Design the block that joins a drone's nose or tail arm to its frame of two parallel plates.

Origin: where the hinge sits on the arm's axis; x outward, z up.
- Plates: inner faces at z = -31.7 and +24.3, each 2.28 mm thick. Both have 6 mm locating holes at x = -37, y = ±12.5, and screw holes at x = -35, y = 0 and ±25: M4 above, M5 below. The M5 screws also hold a stop for the folded arm and reach 8.7 mm past the plate.
- Arm: rises 1°. Its flange meets the block 28 mm inboard, with a 28 mm pilot 2 mm high, a 22 mm cable way and four M5 screws at y = ±12.5, z = ±16 from the axis, reaching 11 mm in.
- Two sheet webs are screwed to the inboard face with M4 at y = ±25, z = +7.3 and -14.7.
- Load: 216 N upward, 515 mm out from the origin.
- Room inboard to x = -55, and sideways to y = ±31.5, where the frame's sheet walls begin.
- 200 a year, outdoors.

At the arm's flange the lift makes 216 N × 543 mm = 117 N·m. The plates' middles are 58.3 mm apart, so each takes about 2.0 kN in its own plane. Screws in clearance holes could slip under that. The block therefore has two 5.9 mm pegs at top and bottom, milled from the solid: 1.0 kN on 27 mm² is 37 MPa. They are 2.1 mm high and end inside the sheet.

The body is 62 mm wide, 56 mm high and about 14 mm thick. That gives the M5 arm screws their full 11 mm of thread and leaves 4.5 mm inboard of the M5 threads from below; at the block's ends the outer two keep 3.5 mm. The outer face is milled 1° off upright, which sets the arm's rise without a shim. A recess 2.5 mm deep takes the pilot, and the 22 mm way runs through.

The M4 threads are 8 mm deep, the lower M5 ones 10 mm. With pegs, threads and a tilted face on one small block, milling from 6061-T6 suits 200 a year.

The part in CadQuery (millimetres):

```python
"""End bracket."""

import math
import cadquery as cq

PITCH = {3: 0.5, 4: 0.7, 5: 0.8, 6: 1}
LEAD_IN = 0.4
PLATE = 2.28  # stock sheet
BELLY = 563  # underside of the bottom plate
BAY = 56  # between the plates
FLOOR = BELLY + PLATE
CEILING = FLOOR + BAY
BAY_MID = FLOOR + BAY / 2
END_ROOT = (343, 0, 597)
END_RISE = 1


def tan(angle):
    return math.tan(math.radians(angle))


def tapped(plane, places, size, depth):
    """Blind tapped holes: the thread at its major diameter, the tap drill three pitches deeper, and the drill's point."""
    core, deep = size - PITCH[size], depth + 3 * PITCH[size]
    hole = (
        cq.Workplane("XZ")
        .polyline([
            (0, 0),
            (size / 2, 0),
            (size / 2, -depth),
            (core / 2, -depth),
            (core / 2, -deep),
            (0, -deep - core / 2 / tan(70)),
        ])
        .close()
        .revolve(360, (0, 0, 0), (0, 1, 0))
        .val()
    )
    return cq.Workplane(plane).pushPoints(places).eachpoint(lambda place: hole.moved(place), True)


BRACKET_DEEP, BRACKET_HALF, BRACKET_SCREW = 14, 31, 25
PEG_FIT = 5.9
PEG_H = 2.1
PEG_BACK = 9
WEB_SCREW = 11
STOP_THREAD = 10
ROOT_BACK = -28
PILOT_D = 28
PILOT_H = 2
ROOT_WAY = 22

BRACKET_SCREWS = [(ROOT_BACK - BRACKET_DEEP / 2, k * BRACKET_SCREW) for k in (1, 0, -1)]
BRACKET_PEGS = [(ROOT_BACK - PEG_BACK, side * BRACKET_SCREW / 2) for side in (1, -1)]
WEB_SCREWS = [(side * BRACKET_SCREW, row * WEB_SCREW) for side in (1, -1) for row in (1, -1)]
BRACKET_THREAD = 8

low, high, middle = (z - END_ROOT[2] for z in (FLOOR, CEILING, BAY_MID))
back = ROOT_BACK - BRACKET_DEEP
c, s = math.cos(math.radians(END_RISE)), math.sin(math.radians(END_RISE))

# The face that carries the arm's root, in the bracket's own coordinates.
face = cq.Plane(origin=(ROOT_BACK * c, 0, ROOT_BACK * s), xDir=(0, 1, 0), normal=(c, 0, s))
top = cq.Plane(origin=(0, 0, high), xDir=(1, 0, 0), normal=(0, 0, 1))
bottom = cq.Plane(origin=(0, 0, low), xDir=(1, 0, 0), normal=(0, 0, -1))
rear = cq.Plane(origin=(back, 0, middle), xDir=(0, 1, 0), normal=(-1, 0, 0))

bracket = (
    cq.Workplane("XZ")
    .polyline([
        (back, low),
        ((ROOT_BACK - low * s) / c, low),
        ((ROOT_BACK - high * s) / c, high),
        (back, high),
    ])
    .close()
    .extrude(BRACKET_HALF, both=True)
)

# pilot recess, with the chamfer at its mouth
bracket = bracket.cut(cq.Workplane(face).circle((PILOT_D + 0.05) / 2).extrude(-(PILOT_H + 0.5)))
bracket = bracket.faces(">X").edges("%CIRCLE").chamfer(LEAD_IN)

bracket = (
    bracket
    .cut(cq.Workplane(face).circle(ROOT_WAY / 2).extrude(-(BRACKET_DEEP + 1)))
    .cut(cq.Workplane(face).rarray(2 * 12.5, 2 * 16, 2, 2).circle(5 / 2).extrude(-(BRACKET_DEEP + 0.6)))
    .cut(tapped(top, BRACKET_SCREWS, 4, BRACKET_THREAD))
    # the bottom screws also carry the fold stop
    .cut(tapped(bottom, BRACKET_SCREWS, 5, STOP_THREAD))
    # the shear webs are screwed to the bracket's back
    .cut(tapped(rear, WEB_SCREWS, 4, BRACKET_THREAD))
)

# round pegs whose ends are chamfered to lead them in
for plane in (top, bottom):
    bracket = bracket.union(cq.Workplane(plane).pushPoints(BRACKET_PEGS).circle(PEG_FIT / 2).extrude(PEG_H))
bracket = bracket.faces(">Z or <Z").edges().chamfer(LEAD_IN)

result = bracket
```
